Please design the worm between a small motor and its gear in a toy that climbs walls. When the motor is off, the gear must not be able to turn it back.

All distances are in mm from the motor's front face, along its shaft. The shaft is 0.8 dia, knurled, and ends at 5.0. Two fixed stops hold the motor: they stand 1.0 high and begin 2.0 from the shaft's axis. The gear has 22 teeth, module 0.5, 20° pressure angle and 1.8 width; it is PA6. Its axis crosses at 4.7, and is 8.5 from the shaft's. The housing leaves a radius of 4.0 and a length of 9.4.

Speed is about 14,500 rpm, greased. The gear pushes along the shaft with 0.5 N, and 1.2 N at peak. That push must not end on the stops. Two per toy, 400,000 a year.

Not turning back means a flat thread. The gear's pitch diameter is 11 mm, so 8.5 mm between axes leaves 6 mm for the worm. With one start the lead is 1.57 mm and the lead angle atan(0.5/6) = 4.8°. Whether that holds when greased is to be tested.

Acetal against a PA6 gear runs quietly and can be moulded with its thread, in split halves.

The worm is 7 mm long and 7 mm across. It presses onto the shaft in a blind 0.78 mm seat, 3.8 mm deep; the shaft stops on its floor, which puts the worm 1.2 mm off the motor. The first 0.8 mm is a neck of only 3 mm diameter. The thread therefore begins 1.0 mm beyond the stops, so the shaft is free to use its end play and the motor's own bearing takes the thrust.

The far end is cored at 2.2 mm, which thins the wall under the thread.

CAD program (build123d, mm):

```python
"""Worm. One start, right-handed, with a lead angle under 5 degrees, so that it holds the toy on the wall. Its neck keeps the thread 1 mm off the motor's front stops.
z = 0 is the neck's end, 1.2 mm beyond the motor's front face; z runs away from the motor."""

import math
from build123d import *

WALL = 1.0
MODULE = 0.5
FLANK = 20
WORM_PITCH_D = 6.0
WORM_L = 7.0
WORM_THREAD = 0.77
WORM_NECK_D, WORM_NECK_L = 3.0, 0.8
MOTOR_SHAFT_D = 0.8
MOTOR_SHAFT_L = 5.0
SHAFT_GRIP = 0.02


def rod(start, way, length, d, end_d=None):
    plane = Plane(start, z_dir=way)
    return Solid.make_cone(d / 2, end_d / 2, length, plane) if end_d else Solid.make_cylinder(d / 2, length, plane)


def post(x, y, root, tip, d, draft=0.8):
    """A drafted post or core pin along z, sized at its tip."""
    length = abs(tip - root)
    return rod((x, y, tip), (0, 0, root - tip), length, d, d + 2 * length * math.tan(math.radians(draft)) if draft else None)


def bore(x, y, z0, z1, d):
    return post(x, y, z0, z1, d, 0)


def lead_in(at, way, d, size=0.3):
    """The chamfer at the mouth of a hole that runs from at along way."""
    return rod(Vector(at) - Vector(way) * 0.1, way, size + 0.2, d + 2 * size + 0.2, d - 0.2)


def worm_grooves():
    lead, pitch, slope = math.pi * MODULE, WORM_PITCH_D / 2, math.tan(math.radians(FLANK))
    z = WORM_L / 2 - 3.5 * lead
    corners = [(pitch + out, 0, z + way * ((lead - WORM_THREAD) / 2 + out * slope)) for out, way in ((-1.25 * MODULE, -1), (1.2 * MODULE, -1), (1.2 * MODULE, 1), (-1.25 * MODULE, 1))]
    turn = Solid.sweep(Face(Wire.make_polygon(corners)), Wire([Edge.make_helix(lead, lead, pitch, (0, 0, z))]), is_frenet=True)
    return [turn.moved(Pos(0, 0, k * lead)) for k in range(7)]


def worm_cores():
    """The blind seat on whose floor the motor's shaft stops, and the coring from the far end."""
    seat = MOTOR_SHAFT_L - 1.2
    return [[bore(0, 0, -1, seat, MOTOR_SHAFT_D - SHAFT_GRIP), lead_in((0, 0, 0), (0, 0, 1), MOTOR_SHAFT_D - SHAFT_GRIP)], [post(0, 0, WORM_L + 1, seat + WALL, 2.2)]]


with BuildPart() as worm:
    add(bore(0, 0, WORM_NECK_L, WORM_L, WORM_PITCH_D + 2 * MODULE).rotate(Axis.Z, 70))
    add(bore(0, 0, 0, WORM_NECK_L, WORM_NECK_D))
    for groove in worm_grooves():
        add(groove, mode=Mode.SUBTRACT, clean=False)
    for core in worm_cores():
        add(core, mode=Mode.SUBTRACT, clean=False)

result = worm.part
```
